Soft solid tip for a robot finger that feels touch through a light guide. Datum: centre of the joint with the finger's body, z outward, palm at +y.
- Body: a D, 18 × 18 mm, round back R9, later cast onto this part.
- Below the joint a 0.3 mm sleeve must be held open while that happens. Its inside is R8.7 round the back, slanting in to a flat at y 6.
- Two U-shaped guides, 3 × 3 mm, with legs at (±4.3, -4.3, turned 45°) and (±6, 0.3), crown at z -2 and must be held in place.
- The touch guide comes up at (±6.9, 6.9), bends 45° backward on a 4 mm radius and closes in a loop with 5 mm corners.
- A rigid touch plate hooks on that loop: 1 mm thick, outer radius 8.4 about y 0, z 4, from 10 to 80° above the palm direction, 16.3 mm wide.
- 25 a year.

Plate and loop have to end up inside soft rubber with no gap, so I cast the tip round both, in silicone. The body's silicone can then be cast onto it.

It stands 13 mm tall, which leaves a skin of 0.7 to 0.8 mm over the plate: thin enough that a light touch gets through. Seen from the back its end is rounded at 8.8 mm; seen from the side only the palm corner is, at 8.5 mm, to follow the plate's curve.

Below the joint a spigot runs 4 mm into the sleeve and fills its section, so the sleeve keeps its shape in the next mould. The spigot has two nests, 2 mm deep, for the crowns of the short guides. They are bonded there, and stay put while the body is poured.

The model, in CadQuery:

```python
"""Fingertip."""

import math
import cadquery as cq

DIGIT_D = 18
DIGIT_R = DIGIT_D / 2
DIGIT_CORNER_R = 0.8
TIP_H = 13  # the solid fingertip, which doesn't inflate
TIP_R, TIP_SIDE_R = 8.8, 8.5
SPIGOT_L = 4  # under the fingertip: it holds the sleeve and the two short guides in the mould
SKIN = 0.6  # the plate's outer radius is this much less than DIGIT_R; the rounded end leaves 0.7 to 0.8 of silicone over it
FABRIC_T = 0.3
SLEEVE_SIDE, SLEEVE_CORNER_R, STRIP_Y = 1.3, 1.5, 6.6  # a flat strip and two slants in place of one arc, so that the lap lies flat
LAP_W = 6  # the width over which the sleeve's two sides lap
GUIDE_W = 3
GUIDE_CORNER_R = 0.4
GUIDES = {"top": (4.3, -4.3, 45), "middle": (6, 0.3, 0), "bottom": (6.9, 6.9, 0)}  # 0.5 or more off the sleeve
LOOP_END = 15  # crown of the two short guides, under the tip
TOUCH_ANGLE, TOUCH_BEND_R, TOUCH_LOOP_R = 45, 4, 5  # the long guide turns up into the tip
TIP_PLATE_T = 1
TIP_PLATE_ANGLES = (10, 80)
PAD_W = 2  # with the guide's width, the 2 x 3 pad
HOOK_T, HOOK_SQUEEZE = 1, 0.2  # the hook draws the pad this far into the cladding, so a touch has no dead travel


def guide_section(x, y, turn=0):
    """A guide's square section with rounded corners, centred on (x, y)."""
    square = cq.Sketch().rect(GUIDE_W, GUIDE_W, turn).vertices().fillet(GUIDE_CORNER_R)
    return square.moved(cq.Location((x, y, 0)))


def touch_plane():
    """The plane of the long guide's loop, after its bend; its normal points at the tip plate."""
    y = GUIDES["bottom"][1]
    c, s = math.cos(math.radians(TOUCH_ANGLE)), math.sin(math.radians(TOUCH_ANGLE))
    return cq.Plane(
        origin=(0, y - TOUCH_BEND_R + TOUCH_BEND_R * c, TOUCH_BEND_R * s),
        xDir=(-1, 0, 0),
        normal=(0, c, s),
    )


def crossing_plane():
    """The section plane in the middle of the long guide's loop; its y points at the tip plate."""
    loop = touch_plane()
    return cq.Plane(origin=loop.toWorldCoords((0, TOUCH_LOOP_R, 0)), xDir=loop.yDir, normal=(-1, 0, 0))


def short_guide_loop(kind):
    """The half-round loop of a short guide, with its crown under the tip."""
    x, y, turn = GUIDES[kind]
    half = GUIDE_W / 2 * (math.cos(math.radians(turn)) + math.sin(math.radians(turn)))
    return (
        cq.Workplane("XY", origin=(0, 0, TIP_H - LOOP_END - x - half))
        .placeSketch(guide_section(x, y, turn))
        .revolve(180, (0, 0, 0), (0, -1, 0))
    )


def long_guide_loop():
    """The part of the long guide that lies in the tip: two bends, two corners and the crossing."""
    x, y, _ = GUIDES["bottom"]
    loop = touch_plane()
    corner_x = x - TOUCH_LOOP_R
    bend = (
        cq.Workplane("XY")
        .placeSketch(guide_section(x, y))
        .revolve(TOUCH_ANGLE, (0, y - TOUCH_BEND_R, 0), (1, y - TOUCH_BEND_R, 0))
    )
    corner = (
        cq.Workplane(cq.Plane(origin=loop.origin, xDir=(1, 0, 0), normal=loop.yDir))
        .placeSketch(guide_section(x, 0))
        .revolve(90, (corner_x, 0, 0), (corner_x, -1, 0))
    )
    crossing = (
        cq.Workplane(crossing_plane())
        .placeSketch(guide_section(0, 0))
        .extrude(corner_x, both=True)
    )
    side = bend.union(corner)
    return side.union(side.mirror("YZ")).union(crossing)


def tip_outline():
    """Round as seen from the back, and rounded on the palm side only as seen from the side."""
    # The D: round back, flat palm face.
    digit = (
        cq.Workplane("XY")
        .moveTo(-DIGIT_R, 0)
        .threePointArc((0, -DIGIT_R), (DIGIT_R, 0))
        .lineTo(DIGIT_R, DIGIT_R)
        .lineTo(-DIGIT_R, DIGIT_R)
        .close()
        .extrude(TIP_H)
        .edges("|Z and >Y")
        .fillet(DIGIT_CORNER_R)
    )
    front = (
        cq.Workplane("XY")
        .box(DIGIT_D, 2 * DIGIT_D, TIP_H, centered=(True, True, False))
        .edges("|Y and >Z")
        .fillet(TIP_R)
    )
    side = (
        cq.Workplane("XY", origin=(0, DIGIT_R - DIGIT_D, 0))
        .box(2 * DIGIT_D, 2 * DIGIT_D, TIP_H, centered=(True, True, False))
        .edges("|X and >Z and >Y")
        .fillet(TIP_SIDE_R)
    )
    return front.intersect(side).intersect(digit)


def make_tip_plate():
    """A curved plate under the skin; its pad bears on the long guide's loop, and a hook holds it there while the tip is cast."""
    radius, centre = DIGIT_R - SKIN, cq.Vector(0, 0, TIP_H - DIGIT_R)
    start, end = TIP_PLATE_ANGLES
    middle = (start + end) / 2
    crossing = crossing_plane()
    half, pad = GUIDE_W / 2, GUIDE_W / 2 - HOOK_SQUEEZE
    top = radius - TIP_PLATE_T / 2 - (crossing.origin - centre).dot(crossing.yDir)

    def polar(r, angle):
        return r * math.cos(math.radians(angle)), r * math.sin(math.radians(angle))

    inner = radius - TIP_PLATE_T
    plate = (
        cq.Workplane("YZ", origin=centre.toTuple())
        .moveTo(*polar(inner, start))
        .lineTo(*polar(radius, start))
        .threePointArc(polar(radius, middle), polar(radius, end))
        .lineTo(*polar(inner, end))
        .threePointArc(polar(inner, middle), polar(inner, start))
        .close()
        .extrude(DIGIT_R, both=True)
    )
    disc = (
        cq.Workplane("XZ", origin=centre.toTuple())
        .circle(TIP_SIDE_R - TIP_PLATE_T / 4)
        .extrude(DIGIT_D, both=True)
    )
    hook = (
        cq.Workplane(crossing)
        .polyline([
            (-half, pad), (half, pad), (half, -half), (half - HOOK_T, -half),
            (half - HOOK_T, -half - HOOK_T), (half + HOOK_T, -half - HOOK_T),
            (half + HOOK_T, top), (-half, top),
        ])
        .close()
        .extrude(PAD_W / 2, both=True)
    )
    return plate.intersect(disc).union(hook)


def spigot():
    """Fills the sleeve's end, and has a nest in which the loop of each short guide is bonded."""
    r, slant = DIGIT_R - FABRIC_T, DIGIT_R + SLEEVE_SIDE - FABRIC_T * math.sqrt(2)
    # The right side laps over the left one.
    right_y = STRIP_Y - FABRIC_T
    left_y = right_y - FABRIC_T
    plug = (
        cq.Workplane("XY")
        .moveTo(-r, 0)
        .threePointArc((0, -r), (r, 0))
        .lineTo(r, slant - r)
        .lineTo(slant - right_y, right_y)
        .lineTo(LAP_W / 2, right_y)
        .lineTo(LAP_W / 2, left_y)
        .lineTo(left_y - slant, left_y)
        .lineTo(-r, slant - r)
        .close()
        .extrude(-SPIGOT_L)
        .edges("|Z")
        .filter(lambda e: abs(e.Center().x) > LAP_W / 2 + 0.1 and e.Center().y > 0.5)
        .fillet(SLEEVE_CORNER_R - FABRIC_T)
    )
    for kind in ("top", "middle"):
        plug = plug.cut(short_guide_loop(kind))
    return plug


def make_fingertip():
    """A first pour of its own, on the long guide's loop and the tip plate"""
    return tip_outline().union(spigot()).cut(long_guide_loop()).cut(make_tip_plate())


result = make_fingertip()
```
